Anyone in front of the panel must see whether the isolator is on or off. I want a dial round the handle that marks both positions for good.

It lies on the front of a square escutcheon, 90 × 90 with 6 mm corners and a 1 mm chamfer round the front edge. The datum is the handle's axis on that face, x to the right and y up. A 68 mm hub turns on the axis. A peg, 4 mm across and 1 mm high, stands at x 34, y −34.

The lever points right at OFF and down at ON. Its short nose, on the opposite side, reaches 39 from the axis and serves as the pointer. The lever's heel passes 3 mm above the escutcheon.

Hands brush over it daily, indoors. One a panel, 120 a year.

The marks must outlast years of hands, so I engrave them in metal instead of printing them. One laser engraves and cuts the dial from 1 mm aluminium sheet, and tumbling takes off the burrs. At 1 mm it lies level with the peg and leaves 2 mm under the lever's heel.

The plate is 86 mm square with 4 mm corners, which leaves an even 1 mm border inside the escutcheon's chamfer. The 69 mm hole clears the turning hub by 0.5 mm all round.

The lever's nose points left at OFF and up at ON, so the two ticks stand there. Each is 1 mm wide and 0.3 mm deep and runs from 35.5 to 41.5 mm from the axis. It shows 2.5 mm past the nose when the lever stands over it.

The two ticks are alike, and alone they wouldn't tell ON from OFF. So an O is engraved beside the left tick, centred at x −38, y 14, and an I beside the upper one, at x −14, y 38, both 5 mm high and 0.3 mm deep. The lever hides neither there. The I has a 3 mm cross stroke at each end, because a bare stroke would pass for a third tick.

A square would fit four ways round. The single 4.5 mm hole in the lower right corner fits the peg in only one of them.

CAD program (CadQuery, mm):

```python
"""Handle dial."""

import cadquery as cq

LABEL_T = 1
SWITCH_THROW = 90
ESCUTCHEON = 90
HUB_D = 68
DIAL_PEG, DIAL_PEG_D = (34, -34), 4

DIAL_TICKS, TICK_SPAN, TICK_W, TICK_DEPTH = (90, 90 + SWITCH_THROW), (HUB_D / 2 + 2, HUB_D / 2 + 7), 1, 0.3  # ON and OFF
OFF_MARK, ON_MARK, MARK_H, SERIF_W = (-38, 14), (-14, 38), 5, 3  # an O and an I, their strokes as wide as the ticks

result = (
    cq.Workplane("XY")
    .box(ESCUTCHEON - 4, ESCUTCHEON - 4, LABEL_T, centered=(True, True, False))
    .edges("|Z")
    .fillet(4)
    .faces(">Z")
    .workplane(origin=(0, 0, LABEL_T))
    .hole(HUB_D + 1)
    .pushPoints([DIAL_PEG])
    .hole(DIAL_PEG_D + 0.5)
    .polarArray(sum(TICK_SPAN) / 2, DIAL_TICKS[0], SWITCH_THROW, len(DIAL_TICKS), fill=False)
    .slot2D(TICK_SPAN[1] - TICK_SPAN[0] + TICK_W, TICK_W)
    .cutBlind(-TICK_DEPTH)
    .pushPoints([OFF_MARK])
    .circle(MARK_H / 2)
    .circle(MARK_H / 2 - TICK_W)
    .cutBlind(-TICK_DEPTH)
    .pushPoints([ON_MARK])
    .rect(TICK_W, MARK_H)
    .cutBlind(-TICK_DEPTH)
    .pushPoints([(ON_MARK[0], ON_MARK[1] + k * (MARK_H - TICK_W) / 2) for k in (-1, 1)])
    .rect(SERIF_W, TICK_W)
    .cutBlind(-TICK_DEPTH)
)
```
